Inside each glove of a boxing machine, two equal halves make a soft hand round the end of the steel forearm, so 40 halves a year. The forearm ends in a loop of 12 mm tube with legs 48 mm apart, centre to centre, and a round end; from the loop's tip, the glove's hand room reaches 98 mm back toward the wrist and 54 mm forward to the knuckles, is at most 72 mm wide in the loop's plane and 92 mm deep across both halves, and is rounded all over except at its wrist end, which is square and open. The fist presses on a boxer with about 50 N when blocked and is parried with 150 N, and no tube may be felt at the knuckles.

A soft, rounded body in small numbers is best milled from foam slab, since no mould has to be paid for. Splitting the fist along the plane of the tube's loop gives two identical halves, each with a flat face to lie on while it is cut.

That face has a half-round groove, 6 mm deep, that follows the loop. The halves are glued to the tube and to each other. Beside the legs the foam is thin, and toward the wrist it runs out, so there the glove's own padding has to cover the tube. At the front about 50 mm of foam lies between tube and knuckles.

Each half is 45 mm high, just under half the room's depth. The round shape is cut as a first step of 18 mm and seven more of 3.9 mm, every one with upright walls, so a plain cutter does it in level passes. The glove's leather lies on the edges of the steps and draws them smooth, so a finely carved surface would be wasted.

The part in build123d (millimetres):

```python
"""Fist half. x runs from the elbow's axis toward the knuckles, with the tip of the tube's loop at x = 268; the flat face lies at z = 0."""

import functools
import math
from bisect import bisect
from itertools import accumulate
from build123d import *

HAIRPIN_D = 12
HAIRPIN_R = 24
HAIRPIN_FROM = 50
HAIRPIN_TO = 238
FIST = [(170, -33, 33, -27, 27, 2.4), (217, -34, 34, -40, 40, 2.3), (262, -36, 36, -46, 46, 2.3), (322, -35, 35, -46, 46, 2.2)]  # the foam hand in the mitt
FIST_END = 34
FIST_T = 45
FIRST_TERRACE, TERRACE, TERRACE_ARC = 18, 4, 25  # foam is milled in terraces; the glove's leather lies on their edges and draws them smooth


def section(x, y0, y1, z0, z1, n, mid, slope, side):
    """The outline across X at x: y0 to y1 wide at height mid, z0 to z1 high. n: 2 an ellipse, 3 full, 6 nearly square; (above, below) if they differ. Both halves lean in from mid by slope, the draft."""
    y, half, edges = (y0 + y1) / 2, (y1 - y0) / 2, []
    for high, power in zip((z1 - mid, z0 - mid), n if isinstance(n, tuple) else (n, n)):
        if abs(high) < 1e-6:
            edges.append(Edge.make_line((x, y1, mid), (x, y0, mid)))
            continue
        lean = min(slope * abs(high), 0.6 * half)
        turns = [k * math.pi / 400 for k in range(401)]
        rise = [abs(math.sin(t)) ** (2 / power) if 0 < k < 400 else 0 for k, t in enumerate(turns)]
        fine = [Vector(x, y + (half - lean * r) * math.copysign(abs(math.cos(t)) ** (2 / power), math.cos(t)), mid + high * r) for t, r in zip(turns, rise)]
        run = [0, *accumulate((b - a).length for a, b in zip(fine, fine[1:]))]
        spots = [(bisect(run, s := run[-1] * k / 12) - 1, s) for k in range(1, 12)]
        points = [fine[0], *(fine[i] + (fine[i + 1] - fine[i]) * ((s - run[i]) / (run[i + 1] - run[i])) for i, s in spots), fine[-1]]
        ways = [Vector(0, -lean, way * high).normalized() * (run[-1] / 12) for way in (1, -1)]
        edges.append(Edge.make_spline(points, ways, parameters=list(range(13)), scale=False))
    return Wire([edges[side < 0], Edge.make_line((x, y0, mid), (x, y1, mid))] if side else edges)


def rounded(s, depth, how):
    """Rows that close the end s over depth: a "dome", a barrel about "y" or "z" (which narrows at its tip, for draft), or "flat" with an edge of that radius."""
    x, y0, y1, z0, z1, n, mid = s
    y, out = (y0 + y1) / 2, []
    for f in (0.12, 0.2, 0.3, 0.4, 0.5, 0.6, 0.7, 0.8, 0.87, 0.93, 0.97, 0.99, 1):
        fy, fz = {"dome": (f, f), "y": (1, f), "z": (f, 1 - (1 - f) ** 4 * 1.3), "flat": (1, 1)}[how]
        edge = abs(depth) * (1 - f) * (how == "flat")
        out.append((x + depth * (1 - math.sqrt(1 - f * f)), y + (y0 - y) * fy + edge, y + (y1 - y) * fy - edge, mid + (z0 - mid) * fz + edge, mid + (z1 - mid) * fz - edge, n, mid))
    return out


def even(rows):
    """Rows at even steps, on curves that pass through the given ones and never overshoot them: a loft through uneven sections bulges."""
    flat = [(*r[:5], *(r[5] if isinstance(r[5], tuple) else (r[5], r[5])), r[6]) for r in rows]
    steps = [math.hypot(b[0] - a[0], max(abs(v - u) for u, v in zip(a[1:5], b[1:5]))) for a, b in zip(flat, flat[1:])]
    rates = [[(v - u) / h for u, v in zip(a, b)] for a, b, h in zip(flat, flat[1:], steps)]
    slopes = [rates[0], *([2 * p * q / (p + q) if p * q > 0 else 0 for p, q in zip(a, b)] for a, b in zip(rates, rates[1:])), rates[-1]]
    out, count = [], min(max(round(sum(steps) / 15), 20), 40)
    for i in range(count):
        s, k = i * sum(steps) / (count - 1), 0
        while k < len(steps) - 1 and s > steps[k]:
            s, k = s - steps[k], k + 1
        t, h = s / steps[k], steps[k]
        r = [(1 + 2 * t) * (1 - t) ** 2 * a + t * (1 - t) ** 2 * h * p + t * t * (3 - 2 * t) * b + t * t * (t - 1) * h * q for a, b, p, q in zip(flat[k], flat[k + 1], slopes[k], slopes[k + 1])]
        out.append((*r[:5], (r[5], r[6]), r[7]))
    return out


def laid(rows, wall, start, end, past):
    rows = [(*r[:5], r[5] if len(r) > 5 else 2.5, r[6] if len(r) > 6 else (r[3] + r[4]) / 2) for r in rows]
    if wall:
        slope = lambda k, i: (rows[min(k + 1, len(rows) - 1)][i] - rows[max(k - 1, 0)][i]) / (rows[min(k + 1, len(rows) - 1)][0] - rows[max(k - 1, 0)][0])
        rows = [(r[0], *(r[i] + wall * math.hypot(1, slope(k, i)) * (1 if i % 2 else -1) for i in range(1, 5)), *r[5:]) for k, r in enumerate(rows)]
    for way, how in ((1, start), (-1, end)):
        first, rest = (rows[0], rows[1:]) if way > 0 else (rows[-1], rows[-2::-1])
        first = (first[0] + way * (wall if how else -past * bool(wall)), *first[1:])
        rows = ((rounded(first, way * max(how[0] - wall, 1), how[1]) if how else [first]) + rest)[::way]
    return even(rows)


def body(rows, wall=0.0, start=None, end=None, side=0, past=1.0, draft=0, at=Plane.XY):
    """A smooth solid along X through rows (x, y0, y1, z0, z1, n, mid); n and mid may be left off; mid = z0 (a flat bottom) is for solid bodies with square or dome ends only.
    start, end: (depth, "dome", "y", "z" or "flat") closes that end inside the first or last x, round or with an edge radius, and the next row lies further in than depth; None cuts it square and leaves it open.
    With wall: the room inside, which runs past an open end. side: 1 or -1 gives only what lies above or below mid; a room then reaches 1 past it, so that a half shell is the one less the other. at: where X, Y and Z lie."""
    rows = [(*r[:6], r[6] - side * bool(wall)) for r in laid(rows, wall, start, end, past)]
    near = [(rows[max(k - 1, 0)], rows[min(k + 1, len(rows) - 1)]) for k in range(len(rows))]
    steep = [min(math.hypot(1, max(abs(b[1] - a[1]), abs(b[2] - a[2])) / (b[0] - a[0])), 4) for a, b in near]
    return Solid.make_loft([at * section(*r, math.tan(math.radians(draft)) * s, side) for r, s in zip(rows, steep)])


def hairpin_bar(plane, wall=0):
    with BuildPart() as hairpin:
        with BuildLine(plane):
            Line((HAIRPIN_FROM, HAIRPIN_R), (HAIRPIN_TO, HAIRPIN_R))
            CenterArc((HAIRPIN_TO, 0), HAIRPIN_R, 90, -180)
            Line((HAIRPIN_TO, -HAIRPIN_R), (HAIRPIN_FROM, -HAIRPIN_R))
        with BuildSketch(Plane(plane.from_local_coords((HAIRPIN_FROM, HAIRPIN_R)), z_dir=(1, 0, 0))):
            Circle(HAIRPIN_D / 2)
            if wall:
                Circle(HAIRPIN_D / 2 - wall, mode=Mode.SUBTRACT)
        sweep()
    return hairpin.part


def terraces(form, floor, thickness):
    """The top of each terrace above the floor, and its outline there: the form's section, in arcs."""
    count, steps = math.ceil((thickness - FIRST_TERRACE) / TERRACE), []
    for top in (FIRST_TERRACE + (thickness - FIRST_TERRACE) * k / count for k in range(count + 1)):
        cut = floor.offset(top).to_local_coords(form).split(Plane.XY, Keep.BOTTOM).faces().filter_by(Plane.XY).sort_by(Axis.Z)[-1]
        with BuildSketch() as outline:
            with BuildLine():
                for edge in cut.outer_wire().edges():
                    arcs = 1 if edge.geom_type == GeomType.LINE else math.ceil(edge.length / TERRACE_ARC)
                    for start, middle, end in ([edge @ ((k + part) / arcs) for part in (0, 0.5, 1)] for k in range(arcs)):
                        if (middle - (start + end) / 2).length < 0.05:
                            Line(start, end)
                        else:
                            ThreePointArc(start, middle, end)
            make_face()
        steps.append((top, outline.sketch))
    return steps


def terraced(steps, floor):
    with BuildPart() as block:
        for low, (top, outline) in zip([0, *[top for top, _ in steps]], steps):
            extrude(floor.offset(low) * outline, amount=top - low, dir=floor.z_dir)
    return block.part


@functools.cache
def fist_form():
    return body(FIST, end=(FIST_END, "dome"))


def fist_terraces():
    return terraces(fist_form(), Plane.XY, FIST_T)


form, tube = terraced(fist_terraces(), Plane.XY), hairpin_bar(Plane.XY)
with BuildPart() as half:
    add(form)
    add(tube, mode=Mode.SUBTRACT)

result = half.part
```
